Each cleaver has two lever arms that swing on the sides of its lid. This part holds one arm and is its bearing; we need 12,000 a year.

From the lid's side face outward: the arm has a 4.2 mm bore through 3.4 mm of ABS, ending in a recess 2 mm deep and about 7.5 mm wide. The arm must turn freely through 45°, with 0.2 to 0.4 mm of end play however tightly the part is fitted. From the side face inward: a zinc wall 4 mm thick, then 3.5 mm of free space before a magnet's yoke.

When the user pulls hard on the raised lever, the arm pushes sideways on the part with 55 N, centred 1.8 mm out from the lid's face. It is fitted from outside with a screwdriver, stays in view, and is touched daily.

End play that does not depend on tightening calls for a shoulder screw. The shoulder is 4 mm across and 3.7 mm long, so it seats on the lid and leaves the 3.4 mm arm 0.3 mm of play.

It is cold headed from C10C steel with a cross recess, thread rolled and blackened. A 6.6 mm rim, 0.7 mm thick, retains the arm and fits its recess; above it the head is domed, as hands touch it.

The M3 end is 4.5 mm long, so it passes right through the 4 mm wall and stops 3 mm short of the yoke. A 0.8 mm relief, 2.3 mm across, lets the shoulder sit flat on the lid. That neck is the weakest section. Even if the shoulder's seat gave no support, it would bend most at its inner end, 0.8 mm inside the wall: 55 x (1.8 + 0.8)/1.19 ≈ 120 MPa, still well below the steel's yield point.

CAD program (FreeCAD, mm):

```python
"""Pivot screw.

z runs outward along the screw's axis from the underside of its rim; the lid's side face is at z = -SHOULDER_L.
"""

import FreeCAD as App
import Part
from FreeCAD import Vector

EDGE_BREAK = 0.3
NOSE_W = 35
ARM_T = 4.3
ARM_X = 18.7
ARM_POCKET = 2
PIVOT_D, PIVOT_HEAD_D, PIVOT_HEAD_H, PIVOT_THREAD, RELIEF_NECK, RELIEF_L = 4, 5.4, 2.6, 4.5, 2.3, 0.8
PIVOT_RIM_D = 6.6
PIVOT_RIM_T = 0.7
PIVOT_RECESS, PIVOT_RECESS_DEPTH, PIVOT_HEAD_R, PIVOT_PLAY = (3, 0.8), 1.5, 1.1, 0.2
SHOULDER_L = ARM_X + ARM_T - ARM_POCKET - NOSE_W / 2 + PIVOT_PLAY


def rod(d, start, end):
    """A round rod on the screw's axis, from one level to another."""
    return Part.makeCylinder(d / 2, end - start, Vector(0, 0, start))


def cross_outline(span, width):
    a, b = span / 2, width / 2
    return [(a, -b), (a, b), (b, b), (b, a), (-b, a), (-b, b), (-a, b), (-a, -b), (-b, -b), (-b, -a), (b, -a), (b, -b)]


points = [Vector(x, y, PIVOT_HEAD_H) for x, y in cross_outline(*PIVOT_RECESS)]
recess = Part.Face(Part.makePolygon(points + points[:1])).extrude(Vector(0, 0, -PIVOT_RECESS_DEPTH))

head = rod(PIVOT_HEAD_D, 0, PIVOT_HEAD_H)
head = head.makeFillet(PIVOT_HEAD_R, [e for e in head.Edges if e.CenterOfMass.z > PIVOT_HEAD_H - 0.01])

tip = -SHOULDER_L - PIVOT_THREAD
thread = rod(3, tip, -SHOULDER_L - RELIEF_L)
thread = thread.makeChamfer(EDGE_BREAK, [e for e in thread.Edges if e.CenterOfMass.z < tip + 0.01])

screw = head.multiFuse([
    rod(PIVOT_RIM_D, 0, PIVOT_RIM_T),
    rod(PIVOT_D, -SHOULDER_L, 0),
    rod(RELIEF_NECK, -SHOULDER_L - RELIEF_L, -SHOULDER_L),
    thread,
])
screw = screw.removeSplitter().cut(recess)

result = screw
Part.show(result)
```
